The 2.7 m sheet covers over a glue machine's guide tracks are held at their ends, and their middles can be pulled outward. Please design a small tab that ties a cover to the frame; two go on each cover, 240 a year.

The datum is the top edge of the frame's side. Above it, the cover's outer wall, 1.2 mm steel, stands flush with the frame's side face and is flat up to 69.8 mm. Below it is the frame's 60 mm square tube, with a 7 mm corner radius and a wall thick enough to take an M4 thread. The tab stays on the cover when that is lifted off, so one screw must free it from outside. A button head is 7.6 mm across. Expect a pull of 100 N by hand. Nothing should stick out far, since people lean here.

Because the cover's wall and the frame's side lie in one plane, the tab can be flat: a 1.2 mm DC01 plate on the outside of both, with no bend at all.

It is 30 mm wide and 90 mm long. The upper 68 mm lies on the cover's flat wall and is welded there, ending just below its bend. The lower 22 mm reaches down over the tube.

One 5 mm hole, 12 mm below the edge, takes the screw. There the button head begins 8.2 mm down, just past the tube's 7 mm corner, and seats on flat metal. Another 7.5 mm of plate remains below the hole.

The tab is cut by laser with 3 mm corners, tumbled so that it can't scratch anyone, and powder coated with the cover.

CAD program (build123d, mm):

```python
"""Cover tab."""

from build123d import *

RIGHT = (1, 0, 0)
LEFT = (-1, 0, 0)
BACK = (0, 1, 0)
UP = (0, 0, 1)
CUT = Mode.SUBTRACT
SHEET = 1.2
TAB_WIDE = 30
TAB_Z = (-22, 68)
TAB_SCREW_Z = -12


def spot(at, out=UP, x=None):
    """A place whose z points out."""
    return Plane(at, x_dir=x, z_dir=out).location


def outline(points):
    """A closed outline; a third number rounds that corner."""
    with BuildSketch() as sketch:
        Polygon(*[p[:2] for p in points], align=None)
        for radius in {p[2] for p in points if len(p) > 2}:
            corners = [Vector(p[:2]) for p in points if p[2:] == (radius,)]
            fillet([v for v in sketch.vertices() if any((Vector(v) - c).length < 1e-4 for c in corners)], radius)
    return sketch.sketch


def rectangle(u0, u1, v0, v1, r=0):
    return [(u, v, r) if r else (u, v) for u, v in ((u0, v0), (u1, v0), (u1, v1), (u0, v1))]


def prism(shape, axis, start, end, mode=Mode.ADD):
    """Extrudes an outline along x (drawn in y, z), y (drawn in x, z) or z (drawn in x, y)."""
    sketch = outline(shape) if isinstance(shape, list) else shape
    plane, way = {"x": (Plane.YZ.offset(start), RIGHT), "y": (Plane.XZ.offset(-start), BACK), "z": (Plane.XY.offset(start), UP)}[axis]
    extrude(plane * sketch, end - start, dir=way, mode=mode)


def rod(points, along, d, length, mode=Mode.ADD):
    with Locations(*[spot(p, along) for p in points]):
        Cylinder(d / 2, length, align=(Align.CENTER, Align.CENTER, Align.MIN), mode=mode)


with BuildPart() as part:
    prism(rectangle(-TAB_WIDE / 2, TAB_WIDE / 2, *TAB_Z, 3), "x", -SHEET, 0)
    rod([(0, 0, TAB_SCREW_Z)], LEFT, 5, SHEET, CUT)

result = part.part
```
